Where each leg of a drone meets its skid, a joint made of two pieces encloses both tubes. Design that piece; ideally one design serves for both sides, as we need 2,400 a year.

Datum: the skid's axis, below the leg. Skid and leg are 16 mm aluminium tubes at right angles, in one plane. The leg's lower end stops 8.2 mm above the datum, so it can stand on the skid. It has a 3.4 mm hole through both walls, square to that plane, 25 mm up; the wall is 1.5 mm. The ground lies 10.5 mm below the datum, and the joint may touch it.

A hard landing sends about 230 N up each leg. The joint must keep the tubes at their angle and stop the leg from pulling out. Stones, mud and spray are normal. Depot staff replace worn ones with a screwdriver.

At 2,400 a year one mould pays, provided both halves are the same. I make a half shell in glass-filled nylon, PA6-GF30, which is tough against stones and cheap to throw away.

The shell is 52 mm along the skid and reaches 42 mm up the leg, with walls of about 2.5 mm round both tubes. On one side of the leg it has two clearance holes, on the other two pilot holes for 2.9 mm tapping screws. Turned against its twin, each clearance hole meets a pilot hole, so four screws close the joint.

Each half ends 0.3 mm short of the middle plane. The screws therefore pull on the tubes and not on plastic faces. A peg, about 3 mm thick and 2 mm long, enters the leg's hole and stops it from pulling out. In a hard landing the two pegs carry at most 230 N, or 14 MPa in shear, until the leg's end meets the skid 0.2 mm below. The outside has 1 degree of draft, and all hollows open toward the parting face.

The model, in FreeCAD:

```python
"""Skid tee. Half of the tee, open toward -y; two of them, turned against each other, screw together."""

import math

import FreeCAD as App
import Part
from FreeCAD import Vector

TAPPING_PILOT = 2.3
TAPPING_CLEAR = 3.2
LEG_D = 16
TEE_R, TEE_L, TEE_H, TEE_GAP, TEE_BOSS_D, TEE_BOSS_H = 10.5, 52, 42, 0.3, 6.8, 7
TEE_SCREWS = ((11.8, 11.8), (11.8, 36))
PEG_Z, PEG_D, PEG_L = 25, 3.2, 2  # a peg in each half of the tee enters the leg
LEG_FOOT = LEG_D / 2 + 0.2


def rod(d, at, along, length):
    return Part.makeCylinder(d / 2, length, Vector(*at), Vector(*along))


def cone(d0, d1, at, along, length):
    return Part.makeCone(d0 / 2, d1 / 2, length, Vector(*at), Vector(*along))


def tee_hollows():
    """The two tube seats, less the peg, and the screw holes."""
    hollows = rod(LEG_D, (-TEE_L, 0, 0), (1, 0, 0), 2 * TEE_L)
    hollows = hollows.fuse(rod(LEG_D, (0, 0, LEG_FOOT - 3), (0, 0, 1), 2 * TEE_H))
    hollows = hollows.cut(cone(PEG_D, PEG_D - 0.2, (0, LEG_D / 2, PEG_Z), (0, -1, 0), PEG_L))
    holes = []
    for x, z in TEE_SCREWS:
        holes.append(cone(TAPPING_CLEAR + 0.15, TAPPING_CLEAR, (x, 0, z), (0, 1, 0), TEE_BOSS_H))
        holes.append(cone(TAPPING_PILOT + 0.1, TAPPING_PILOT - 0.05, (-x, 0, z), (0, 1, 0), TEE_BOSS_H))
    return hollows.multiFuse(holes).removeSplitter()


def outline(y, inset):
    """The rectangle that bounds the tee at y, drawn in by inset on each side."""
    x = TEE_L / 2 - inset
    top, bottom = TEE_H - inset, -TEE_H + inset
    return Part.makePolygon([
        Vector(-x, y, bottom),
        Vector(x, y, bottom),
        Vector(x, y, top),
        Vector(-x, y, top),
        Vector(-x, y, bottom),
    ])


tee = rod(2 * TEE_R, (-TEE_L, 0, 0), (1, 0, 0), 2 * TEE_L)
parts = [rod(2 * TEE_R - 0.4, (0, 0, 0), (0, 0, 1), 2 * TEE_H)]
for x, z in TEE_SCREWS:
    for side in (-1, 1):
        parts.append(cone(TEE_BOSS_D + 0.3, TEE_BOSS_D, (side * x, 0, z), (0, 1, 0), TEE_BOSS_H))
tee = tee.multiFuse(parts).removeSplitter()

depth = 2 * TEE_R
bounds = Part.makeLoft(
    [outline(TEE_GAP, 0), outline(TEE_GAP + depth, depth * math.tan(math.radians(1)))],
    True,
    True,
)
tee = tee.common(bounds)
tee = tee.cut(tee_hollows()).removeSplitter()

result = tee
Part.show(result)
```
